- Keeps two ball bearings apart on the hollow hub of a small motor, and so sets their preload.
- Datum: the housing shoulder on which the upper bearing's outer ring rests. A second shoulder faces down, 7.65 mm below it.
- A wave washer sits between that second shoulder and the lower bearing's outer ring. It gives the wanted 25 N at a height of 0.55 mm.
- Inner and outer rings of each bearing are equally wide. The inner rings have a 15 mm bore and are 16.8 mm outside.
- Hub: 14.98 mm, aluminium, like the housing.
- Around the part: washer bore 17.7 mm, housing bore 19.4 mm, both standing still while the part turns at up to 600 rpm.
- Load: a hand push at assembly, say 50 N. From -20 to 85 °C.
- 1,500 a year.

The washer's height decides the length. The shoulders are 7.65 mm apart and the washer should stand 0.55 mm high, so the inner rings must be 8.2 mm apart.

The tube touches only the inner rings. Its outside matches theirs at 16.8 mm, which leaves 0.45 mm to the washer all round. The 15.1 mm bore slides over the hub, and a 0.3 mm chamfer at each end of it makes fitting easy. About 28 mm² of end face remains, so a 50 N push gives under 2 MPa.

Aluminium 6061 is strong enough, and it grows with the hub and the housing, so the preload changes little between cold and hot. It is turned from tube and faced to length in a second chucking.

The model, in OpenSCAD:

```openscad
// Bearing spacer.
//
// It stands on z = 0, its lower end; the datum, the upper bearing's housing shoulder, lies level with its upper end.
// Names that end in _Z are heights above the motor's mounting face.

$fn = 96;

EDGE = 0.3;  // chamfer at each end of the bore
FINGER_H = 2;
MAGNET_H = 15;
BEARING_W = 4;
INNER_RING_D = 16.8;
SPACER_BORE = 15.1;  // the tube between the inner rings, whose length sets the washer's height
STACK_Z = 14;
LOWER_BEARING_Z = 10.8;
FINGER_Z = STACK_Z + MAGNET_H - FINGER_H;  // top of the upper bearing, where the hub's shoulder bears on its inner ring
UPPER_BEARING_Z = FINGER_Z - BEARING_W;
SPACER_Z = LOWER_BEARING_Z + BEARING_W;
SPACER_L = UPPER_BEARING_Z - SPACER_Z;

module spacer() {
    rotate_extrude()
        polygon([
            [SPACER_BORE / 2 + EDGE, 0],
            [INNER_RING_D / 2, 0],
            [INNER_RING_D / 2, SPACER_L],
            [SPACER_BORE / 2 + EDGE, SPACER_L],
            [SPACER_BORE / 2, SPACER_L - EDGE],
            [SPACER_BORE / 2, EDGE]
        ]);
}

spacer();
```
